In a wearable toy hand, the wearer's finger pulls a link, the link swings a lever, and the lever pulls a tendon. Two identical outer plates make the sides of each lever; this is that plate. Positions are (forward, up) in mm from the pivot, with the lever at rest.

- Pivot at (0, 0): a 6 mm rivet that must turn with the plates. Its key reaches 4 mm from the centre and is 1.6 mm wide.
- A fixed 2 mm rib stands between the two plates, which are 3 mm apart.
- A second keyed rivet of the same size at (38, 19) clamps a middle plate.
- The link's 6 mm rivet at (28, 46) turns freely.
- Swing: 40°, raising the front. It must end against a fixed level face 9 mm above the pivot, which starts 11.5 mm behind it and runs rearward.
- Pull on the link: rearward and 18° upward, 15 N in use and 50 N in abuse, shared by both plates.
- 160,000 a year, for indoor use.

Three rivets and an end stop lie in one plane, so a flat plate does the whole job. It is laser-cut from 2 mm plywood, which needs no tool.

Wood of 6.5 mm radius surrounds each rivet. The holes are 6.3 mm, which leaves a 3.35 mm wall, or about 2 mm at the end of a keyway. The pivot and the clamping rivet get keyways, so they turn with the lever; the link's hole is plain.

The stop is a heel behind the pivot. Its flat is cut 40° off level, so that it lands square at full swing and overlaps the fixed face by 4 mm. In abuse the pull has an arm of about 48 mm and the heel one of 13.5 mm. With the tendon slack, that puts 50 x 48/13.5 = 178 N on two heels, each 4 x 2 mm in contact, or 11 MPa.

Both plates are the same, so the builder can't mix them up and the rivet can enter from either side.

CAD program (OpenSCAD, mm):

```openscad
// Lever side. Two of them straddle the rib; the heel lands on the wrist plate at full pull.

$fn = 96;

THIN = 2;
RUN = 0.3;  // pin or rivet in a cut hole
RIVET_BARREL = 6;
RIVET_KEY = [4, 1.6];  // reach and width of the key under the head: a rivet turns with its fork
HUB = 6.5;  // radius of wood round a rivet
LEVER_PIVOT = [-52, -9];
LEVER_SWING = 40;
// clamping rivet, link's rivet and tendon hook: forward and up from the pivot
LEVER_RIVET = [38, 19];
LEVER_EAR = [28, 46];
LEVER_HOOK = [42, 33];
LEVER_WAIST = [10, 25];
LEVER_HEEL = [-67.5, -61, 4.5];  // rear, front, height

RIVET_HOLE = (RIVET_BARREL + RUN) / 2;

function turned(p, angle) = [
    p.x * cos(angle) - p.y * sin(angle),
    p.x * sin(angle) + p.y * cos(angle)
];

function unit(v) = v / norm(v);

// Arc that rounds the outer corner p between its neighbours a and b, counterclockwise.
function rounded(a, p, b, radius, steps = 16) =
    let (
        u = unit(a - p),
        v = unit(b - p),
        corner = acos(u * v),
        centre = p + unit(u + v) * radius / sin(corner / 2),
        start = atan2(-u.y, -u.x) - 90
    )
    [for (i = [0:steps])
        let (angle = start + (180 - corner) * i / steps)
        centre + radius * [cos(angle), sin(angle)]];

module hole(at, radius) {
    translate(at) circle(radius);
}

// The hole for a rivet, with the way for its key.
module keyed_hole(at) {
    hole(at, RIVET_HOLE);
    translate([at.x, at.y - (RIVET_KEY[1] + RUN) / 2])
        square([RIVET_KEY[0] + RUN, RIVET_KEY[1] + RUN]);
}

// A round-ended bar between two points.
module bar(a, b, radius) {
    hull() {
        translate(a) circle(radius);
        translate(b) circle(radius);
    }
}

rear = LEVER_HEEL[0];
front = LEVER_HEEL[1];
high = LEVER_HEEL[2];
heel = [for (p = [[rear, high], [rear, 0], [front, 0]]) turned(p - LEVER_PIVOT, -LEVER_SWING)];

linear_extrude(height = THIN)
    difference() {
        union() {
            polygon(concat(
                [
                    [0, 0],
                    LEVER_RIVET,
                    [LEVER_EAR.x + 5, LEVER_HOOK.y - 2],
                    [LEVER_EAR.x + 5, LEVER_EAR.y],
                    LEVER_EAR,
                    LEVER_WAIST
                ],
                rounded(LEVER_WAIST, heel[0], heel[1], 3),
                [heel[1], heel[2]]
            ));
            bar([0, 0], LEVER_RIVET, HUB);
            bar([0, 0], LEVER_EAR, HUB);
        }
        for (centre = [[0, 0], LEVER_RIVET])
            keyed_hole(centre);
        hole(LEVER_EAR, RIVET_HOLE);
    }
```
